The headstock of a mounted hoe needs two uprights between its toolbar and its top tube.

- Toolbar: 60 mm square, lying across the machine. Top tube: also 60 mm square, directly above and parallel. The gap between them is 440 mm.
- The uprights stand 370 mm either side of the middle.
- A long sloping spar meets the rear face at the top: the lowest 21 mm of its end land on the upright, and the rest on the top tube. A brace meets the outer side 245 mm above the toolbar. Both need a flat face to land on.
- The tractor-style top link pushes and pulls the top tube with 7 kN, shared by both uprights. Stones can double that for a moment.

The hoe lives outdoors in soil and wet crops. Owners will repair it with an ordinary welder. Quantity: 100 a year.

The link's force acts at the top tube's middle, 30 mm above the 440 mm upright. Half of it gives 3.5 kN × 0.47 m = 1.6 kNm at the toolbar, if spar and brace are ignored. Square tube of 60 × 60 × 4 takes that at about 113 MPa. A stone doubles it to 227 MPa, which S355 stands with room to spare.

Sixty millimetres also matches the tubes above and below, so the faces line up. Only the welds at the upright's two sides run across flat walls. Its front and rear walls, which carry the bending, end over the tubes' rounded corners: on the toolbar the gap grows from 2 mm at the wall's inner face to 10 mm at its outer one. These grooves must be filled with weld, flush with the faces, at both ends. Spar and brace land on flat sides without any shaping; a round tube would need its mating ends coped. Only the spar's two side walls miss the flat: the spar is 60 mm wide too, so on the upright they end over its rounded edges, with a gap that grows from 1 mm to 8 mm. These grooves must be filled with weld as well.

Both ends are sawn square at 440 mm. There are no holes and no handed features, so left and right are the same piece. It is welded in, then painted with the frame. A bent one can be cut out and replaced from stock tube.

CAD program (FreeCAD, mm):

```python
"""Post, drawn lying down: x runs up it, from 0 on the toolbar's top face."""

import math

import FreeCAD as App
import Part
from FreeCAD import Vector

HITCH_HEIGHT = 610
TOOLBAR = (60, 60, 5)
FRONT_BAR = (145, 110)
FRAME_TUBE = (60, 60, 4)


def rounded_rectangle(w, h, r):
    """Face in the YZ plane, centred on the x axis."""
    y, z = w / 2, h / 2
    m = r * (1 - math.sqrt(0.5))
    arcs = [
        Part.Arc(Vector(0, y, z - r), Vector(0, y - m, z - m), Vector(0, y - r, z)),
        Part.Arc(Vector(0, r - y, z), Vector(0, m - y, z - m), Vector(0, -y, z - r)),
        Part.Arc(Vector(0, -y, r - z), Vector(0, m - y, m - z), Vector(0, r - y, -z)),
        Part.Arc(Vector(0, y - r, -z), Vector(0, y - m, m - z), Vector(0, y, r - z)),
    ]
    edges = []
    for i, arc in enumerate(arcs):
        following = arcs[(i + 1) % 4]
        edges.append(arc.toShape())
        edges.append(Part.LineSegment(arc.EndPoint, following.StartPoint).toShape())
    return Part.Face(Part.Wire(edges))


def box_section(w, h, wall, length):
    """Hollow section to EN 10219."""
    along = Vector(length, 0, 0)
    outer = rounded_rectangle(w, h, 2 * wall).extrude(along)
    inner = rounded_rectangle(w - 2 * wall, h - 2 * wall, wall).extrude(along)
    return outer.cut(inner)


POST_L = HITCH_HEIGHT - FRONT_BAR[1] - (TOOLBAR[1] + FRAME_TUBE[1]) / 2

result = box_section(*FRAME_TUBE, POST_L)
Part.show(result)
```
